Eight hoses run along the top of a robot's forearm to its tool, and this part carries them. Datum: the rear support's middle, x forward.

It stands on two blocks, 56 long and 50 wide, at x 0 and 350, each with two M10 screws 28 apart that come from above. Three hose clamps, 40 long, sit on top at x −300, 305 and 1,105, each held by two M6 screws 22 apart. The rear clamp's screws also hold the oil valves and their block on top of it, about 10 kg. A terminal box hangs below the rear end on two M5 screws, at x −336 and −274. A 6 mm sensor cable must run from there to the front, protected. Cable bundles are tied to one side at x 60 and 210.

The wrist turns below the front end, so no support is possible there. Allow 300 N at the front clamp for the hoses' weight and drag. Foam drips and washing. 400 a year.

The front clamp hangs 755 mm beyond the last support, so stiffness decides. A square steel tube, 60 × 60 × 3 mm, bends by about 0.8 mm there under 300 N, and sees under 30 MPa at the holes over the front support. The valves, 300 mm behind the rear support, bend it only an eighth as hard. It is also flat for the clamps and hollow for the sensor cable.

It is sawn to 1,480 mm and drilled in a jig; nothing is welded.

The M10 heads sit inside, on the lower wall. They go in through 18 mm holes in the upper wall, so the screws clamp one wall and don't crush the tube. A 3 mm wall is thin for threads, so the clamps' and terminal box's holes are sized for blind rivet nuts. One more hole in the underside lets the sensor cable in, and pairs of holes in one side take cable ties. The sensor cable would chafe on the bare edges of its 18 mm hole and of the sawn front end, where it moves with the wrist. So the hole gets a nitrile rubber grommet for a 3 mm wall, 24 mm wide at most: the tube's rounding begins 2 mm from the hole, and the soft lip can follow only its first millimetre. The front end gets slotted plastic edge strip, glued on after coating but before any wax goes in. The tube's corners are too tight for the strip to bend round, so each of the four sides has a straight piece, 48 mm long. Where two pieces meet, they hold the 6 mm cable off the bare corner. The strip may reach 4 mm over the wall at most, as the front clamp ends 5 mm from the tube's end.

Powder coating protects the outside from foam and water, but it hardly reaches inside so long a tube, and the four 18 mm holes on top let both in. Before the rail is made, two things must be added: cavity wax inside, after coating, and plastic plugs in those four holes. The model below still lacks both. The plugs' heads may be 21 mm wide at most, as the middle clamp begins 2 mm from one hole.

The part in CadQuery (millimetres):

```python
"""Hose rail."""

import cadquery as cq


def pair(pitch):
    return [(-pitch / 2, 0), (pitch / 2, 0)]


CLEAR = {3: 3.4, 4: 4.5, 5: 5.5, 6: 6.6, 8: 9, 10: 11, 12: 13.5, 16: 17.5, 20: 22}
RIVET_NUT = {5: (7, 12), 6: (9, 14)}  # hole, length
RAIL_POSTS = [(0, 26), (350, 62)]  # along the rail, height
POST_PITCH = 28
RAIL_X, RAIL_SIZE, RAIL_WALL = (-350, 1130), 60, 3
RAIL_TIES, RAIL_INLET = {"rail front": 210, "rail rear": 60}, (-180, 13)  # the inlet gets a grommet, and the sawn front end edge strip
HOSE_CLAMPS = (-300, 305, 1105)
HOSE_SCREWS = pair(22)
JUNCTION_X = -322
JUNCTION_SCREWS = [(-14, 0), (48, 0)]
HOLE_DEPTH = 4  # through one wall only

post_holes = [(x + u, v) for x, _ in RAIL_POSTS for u, v in pair(POST_PITCH)]
clamp_holes = [(x + u, v) for x in HOSE_CLAMPS for u, v in HOSE_SCREWS]
junction_holes = [(JUNCTION_X + u, v) for u, v in JUNCTION_SCREWS]
tie_holes = [(x, v) for x in RAIL_TIES.values() for v in (-9, 9)]

length = RAIL_X[1] - RAIL_X[0]
inside = RAIL_SIZE - 2 * RAIL_WALL
end = cq.Workplane("YZ", origin=(RAIL_X[0], 0, RAIL_SIZE / 2))
top = cq.Workplane("XY", origin=(0, 0, RAIL_SIZE))
bottom = cq.Workplane("XY")
flank = cq.Workplane("XZ", origin=(0, RAIL_SIZE / 2, RAIL_SIZE / 2))

bore = end.rect(inside, inside).extrude(length).edges("|X").fillet(RAIL_WALL)
rail = (
    cq.Workplane("YZ", origin=(RAIL_X[0], 0, RAIL_SIZE / 2))
    .rect(RAIL_SIZE, RAIL_SIZE)
    .extrude(length)
    .edges("|X")
    .fillet(2 * RAIL_WALL)
    .cut(bore)
)

result = (
    rail
    # key ways
    .copyWorkplane(top).pushPoints(post_holes).circle(18 / 2).cutBlind(-HOLE_DEPTH)
    # post screws
    .copyWorkplane(bottom).pushPoints(post_holes).circle(CLEAR[10] / 2).cutBlind(HOLE_DEPTH)
    # hose clamp
    .copyWorkplane(top).pushPoints(clamp_holes).circle(RIVET_NUT[6][0] / 2).cutBlind(-HOLE_DEPTH)
    # junction box
    .copyWorkplane(bottom).pushPoints(junction_holes).circle(RIVET_NUT[5][0] / 2).cutBlind(HOLE_DEPTH)
    # switch cable
    .copyWorkplane(bottom).pushPoints([RAIL_INLET]).circle(18 / 2).cutBlind(HOLE_DEPTH)
    # cable ties
    .copyWorkplane(flank).pushPoints(tie_holes).circle(9 / 2).cutBlind(HOLE_DEPTH)
)
```
